Over the dirt basket of a pool robot goes a lid that lets the owner see how full it is; pump suction of 2 kPa over the opening presses on it with 100 N. In mm (x from the centre, y tailward from the front axle, z from the floor), the opening runs from y 66 to 254, 192 wide in front and 296 behind, with a 3 mm coaming all round, whose back face stands at y 255.7. The hull's skin falls from z 190 at y 54 to z 182 at y 279. From y 276 back, a ledge at z 168 is sunk into it, out to x ±120.5. Pivot saddles for 6.5 pins are at x ±91.4, y 292, z 177, closed from above by a handle, and it must open 100° and stay. Shut, it holds down a basket cover at z 177, at (±107, 126), (±107, 216), (0, 94) and (0, 246). It carries a 2.6 thick latch slide at z 198.6, 59 wide with 5 travel, and a panel fixed at (±38, 66) and (±32, 170). Sun, chlorine; 30,000 yearly.

Seeing the basket asks for a clear material, and hands and suction ask for a tough one. Tinted polycarbonate gives both, injection moulded in a polished tool. Sun yellows the plain material and makes it brittle, so the grade must be UV-stabilised.

The lid is a crowned shell, 342 × 225 mm with a 2.8 mm wall, standing 7 mm over the hull. Its rim lies on the skin outside the coaming, so the 100 N of suction presses the joint shut.

Two lugs reach back to the pivot line, each with a 6.5 mm trunnion moulded on. There is no separate pin to lose. The heels of the lugs meet the hull at 100° and stop the open lid. A cross wall near y 257 shuts the hollow lugs off from the suction.

Six short ribs hang down to 0.2 mm above the basket cover and hold it when it lifts. On top, two rails and a cross rib guide the latch slide, with stops at y 60, and four posts seat the panel. Small holes let trapped air out.

The model, in CadQuery:

```python
"""Lid."""

import math
import cadquery as cq

WALL = 3  # thickness of the basket cover
DRAFT, SHUT_OFF = 1, 3.5  # degrees; the second where steel shuts on steel
GAP = 0.2  # between the basket cover and the ribs that hold it down
NOSE_Y = -63
LID_PLAN = [(17, 58.5, 1), (24, 54, 1), (104, 54, 6), (139, 108, 12), (171, 262, 8), (122, 279, 3), (100.5, 279, 3), (88, 269, 8)]
LID_RISE, LID_WALL, LID_LEAN, LID_GAP = 7, 2.8, 8, 0.05
COAMING_BACK = 255.7
LID_RIB = [(80, 63), (89, 112), (96, 160), (101, 212), (104, 260)]
DOME_X, DOME_Y = 107, 270
HINGE_Y, HINGE_Z, LUG_X, LUG_W, LUG_UNDER, TRUNNION_D, LEDGE_Z, LID_SWING = 292, 177, 97, 22, 4.2, 6.5, 168, 100
LEDGE_Y = 276
PANEL_PLAN = [(52, 52, 3), (54, 120, 300), (47, 180, 150), (39, 210, 4), (15, 215, 60)]
VENT_Y = 193
PANEL_SCREWS, PANEL_GRIP = [(s * x, y) for x, y in ((38, 66), (32, 170)) for s in (1, -1)], 3.6
LATCH_Z = 198.6
LATCH_T = 2.6
BOLT_SHOULDER = 60
BASKET_Y = 171
BASKET_L = 214
BASKET_W = 154
BASKET_TOP = 174


def both(half):
    """A whole outline from its +x half."""
    return [*half, *((-p[0], *p[1:]) for p in reversed(half))]


def oblong(length, width, r=0.0, x=0.0, y=0.0):
    return [(x + a * length / 2, y + b * width / 2, r) for a, b in ((1, -1), (1, 1), (-1, 1), (-1, -1))]


def shrunk(points, inset, least=0.3):
    """A counter-clockwise outline (x, y, corner radius) with its sides moved in; no round corner gets tighter than least."""
    out, count = [], len(points)
    for k, (x, y, r) in enumerate(points):
        here = cq.Vector(x, y, 0)
        a = (here - cq.Vector(*points[k - 1][:2])).normalized()
        b = (cq.Vector(*points[(k + 1) % count][:2]) - here).normalized()
        turn = a.cross(b).z
        spot = here + (b - a) * (inset / turn)
        out.append((spot.x, spot.y, r and max(r - math.copysign(1, turn) * inset, least)))
    return out


def outline(points, z=0.0):
    """A closed wire at height z through corners (x, y, radius)."""
    corners, edges = [], []
    for k, p in enumerate(points):
        here = cq.Vector(p[0], p[1], z)
        a, b = ((cq.Vector(q[0], q[1], z) - here).normalized() for q in (points[k - 1], points[(k + 1) % len(points)]))
        r, half = p[2] if len(p) > 2 else 0, math.acos(a.dot(b)) / 2
        corners.append((here + a * (r / math.tan(half)), here + (a + b).normalized() * (r / math.sin(half) - r), here + b * (r / math.tan(half)), r))
    for (a, mid, b, r), after in zip(corners, corners[1:] + corners[:1]):
        if r:
            edges.append(cq.Edge.makeThreePointArc(a, mid, b))
        edges.append(cq.Edge.makeLine(b, after[0]))
    return cq.Wire.assembleEdges(edges)


def taper(points, z0, z1, draft=DRAFT, inset=0.0):
    """A prism from the outline at z0 that narrows toward z1."""
    end = inset + abs(z1 - z0) * math.tan(math.radians(draft))
    return cq.Solid.makeLoft([outline(shrunk(points, inset), z0), outline(shrunk(points, end), z1)], True)


def rib(a, b, z0, z1, t, draft=0.5):
    """A rib from a to b in plan, t thick at z0."""
    way = cq.Vector(*b) - cq.Vector(*a)
    place = cq.Location(cq.Vector((a[0] + b[0]) / 2, (a[1] + b[1]) / 2, 0), cq.Vector(0, 0, 1), math.degrees(math.atan2(way.y, way.x)))
    return taper(oblong(way.Length, t), z0, z1, draft).moved(place)


def turned(points):
    """A solid of revolution about z from corners (r, z, corner radius)."""
    profile = cq.Face.makeFromWires(outline(points))
    return cq.Solid.revolve(profile, 360, cq.Vector(0, 0, 0), cq.Vector(0, 1, 0)).moved(cq.Location(cq.Plane.named("XZ")))


def pair(*shapes):
    return [s for shape in shapes for s in (shape, shape.mirror("YZ"))]


def height(x, y):
    """The hull's skin: a falling nose and tail, a crown across, a hollow on each side in front, a hump over each front wheel and a ridge along each flank."""
    bell = lambda v: math.exp(-v * v)
    spine = 191 - 33 * math.exp(-(y - NOSE_Y) / 28) - 8.5 * (max(y - 110, 0) / 162) ** 2
    hump, ridge = 17 * bell((abs(x) - 180) / 44) * bell((y + 8) / 62), 11 * bell((abs(x) - 172 - 0.1 * y) / 32) * bell((y - 135) / 105)
    return spine - 10.5 * (x / 170) ** 2 - 3 * bell((abs(x) - 92) / 40) * bell((y + 15) / 45) + hump + ridge


def deck(rise=0.0):
    """All that lies under the hull's skin, when this is raised square to itself."""
    def spot(x, y):
        normal = cq.Vector(height(x - 0.5, y) - height(x + 0.5, y), height(x, y - 0.5) - height(x, y + 0.5), 1).normalized()
        return cq.Vector(x, y, height(x, y)) + normal * rise
    grid = [[spot(15 * i, -80 + 425 * (j / 30) ** 1.5) for j in range(31)] for i in range(-15, 16)]
    return cq.Solid.extrudeLinear(cq.Face.makeSplineApprox(grid, tol=0.02, minDeg=3), cq.Vector(0, 0, -170))


def lid_lug(inset=0.0):
    """The hinge lug on the +x side. Its heel stops the open lid on the hull's ledge."""
    heel = math.radians(LID_SWING - 50)
    reach = (HINGE_Z - LEDGE_Z) / math.sin(heel)
    front, back, top = DOME_Y - 2, HINGE_Y + reach * math.cos(heel), HINGE_Z + reach * math.sin(heel)
    return taper(oblong(LUG_W, back - front, 1.5, LUG_X + LUG_W / 2, (back + front) / 2), top - inset, HINGE_Z - 5 - inset, -0.6, inset)


def lid_body(inset=0.0):
    """The lid's crown, its two hinge lugs and its two vent domes."""
    plate = taper(both(LID_PLAN), 165, 205, LID_LEAN, inset - 3).intersect(deck(LID_RISE - inset))
    dome = turned([(0, -8), (12.5 - inset, -8), (12 - inset, 5.5 - inset, 5 - inset), (0, 6.5 - inset)])
    dome = dome.moved(cq.Location(cq.Vector(DOME_X, DOME_Y, height(DOME_X, DOME_Y) + LID_RISE)))
    return plate.fuse(*pair(dome, lid_lug(inset)))


def lid_seat():
    """All that lies under the lid's rim and lugs."""
    return deck(LID_GAP).cut(*pair(taper(oblong(LUG_W + 1.6, 50, 0, LUG_X + LUG_W / 2, LEDGE_Y + 27), HINGE_Z - LUG_UNDER, 200, -SHUT_OFF)))


def panel_seat(x, y):
    return round(height(x, y) + LID_RISE + 0.6, 1)


lid = cq.Workplane(obj=lid_body().cut(lid_body(LID_WALL)))
mid_wall, under = lid_body(LID_WALL / 2), deck(LID_RISE - 1)

webs = [*(((x, COAMING_BACK + 1.2), (x, HINGE_Y + 8)) for x in (LUG_X + 6.8, LUG_X + 15.2)), ((LUG_X, HINGE_Y), (LUG_X + LUG_W, HINGE_Y))]  # in the lugs
lid = lid.union(cq.Workplane().newObject(pair(*(rib(a, b, HINGE_Z - 5, 196, 2.2, -0.6).intersect(mid_wall) for a, b in webs))))
lid = lid.union(rib((-180, COAMING_BACK + 1.3), (180, COAMING_BACK + 1.3), 165, 200, 1.7, -0.5).intersect(mid_wall))  # shuts lugs and domes off from the pump's suction
lid = lid.cut(lid_seat())

bead = taper(both(PANEL_PLAN), 190, 202, 3, -3.4).cut(taper(both(PANEL_PLAN), 190, 202, -DRAFT, -0.5))
bead = bead.intersect(cq.Solid.makeBox(140, 173, 30, cq.Vector(-70, 57, 180)))
lid = lid.union(bead.intersect(deck(LID_RISE + 1.6)).cut(under))

sections = []
for k, (x, y) in enumerate(LID_RIB):
    z, half, rise = height(x, y) + LID_RISE, min(1.4 + 0.6 * k, 2.6), min(0.5 + 0.7 * k, 1.6)
    corners = [(-half - 0.6, -1), (half + 0.6, -1), (half - 0.8, rise), (0.8 - half, rise)]
    sections.append(cq.Wire.makePolygon([cq.Vector(x + dx, y, z + dz) for dx, dz in corners], close=True))
lid = lid.union(cq.Workplane().newObject(pair(cq.Solid.makeLoft(sections))))

trunnion = cq.Workplane("YZ", origin=(LUG_X - 8, HINGE_Y, HINGE_Z)).circle(TRUNNION_D / 2).extrude(9)
lid = lid.union(trunnion).union(trunnion.mirror("YZ"))

holds = [((s * BASKET_L / 2, y - 7), (s * BASKET_L / 2, y + 7)) for s in (1, -1) for y in (BASKET_Y - 45, BASKET_Y + 45)]
holds += [((-7, y), (7, y)) for y in (BASKET_Y - BASKET_W / 2, BASKET_Y + BASKET_W / 2 - 2)]
lid = lid.union(cq.Workplane().newObject([rib(a, b, BASKET_TOP + WALL + GAP, 200, 1.8, -0.6).intersect(under) for a, b in holds]))  # hold the filter down

# Rails and stops for the latch, seats for the panel's screws, air holes
rails = [rib((x, 58), (x, 118), 196, LATCH_Z - 0.1, 2.2) for x in (-26.5, 26.5)] + [rib((-13, 62), (13, 62), 196, LATCH_Z - 0.1, 2.2)]
stops = [rib((x, BOLT_SHOULDER - 3.6), (x, BOLT_SHOULDER), 196, LATCH_Z + LATCH_T - 0.2, 3.2) for x in (-26.5, 26.5)]
seats = [
    cq.Solid.makeCone(3.5, 3.5 - PANEL_GRIP * math.tan(math.radians(DRAFT)), PANEL_GRIP, cq.Vector(x, y, panel_seat(x, y) - PANEL_GRIP))
    for x, y in PANEL_SCREWS
]
lid = (
    lid.union(cq.Workplane().newObject(rails))
    .union(cq.Workplane().newObject(stops))
    .union(cq.Workplane().newObject(seats))
    .cut(cq.Workplane("XY", origin=(0, 0, 185)).pushPoints(PANEL_SCREWS).circle(3.2 / 2).extrude(20))
    .cut(cq.Workplane("XY", origin=(0, VENT_Y, 185)).circle(4 / 2).extrude(20))
    .cut(cq.Workplane("XY", origin=(0, DOME_Y, 180)).pushPoints([(s * (LUG_X + LUG_W / 2), 0) for s in (1, -1)]).circle(2.5 / 2).extrude(25))
)

result = lid
```
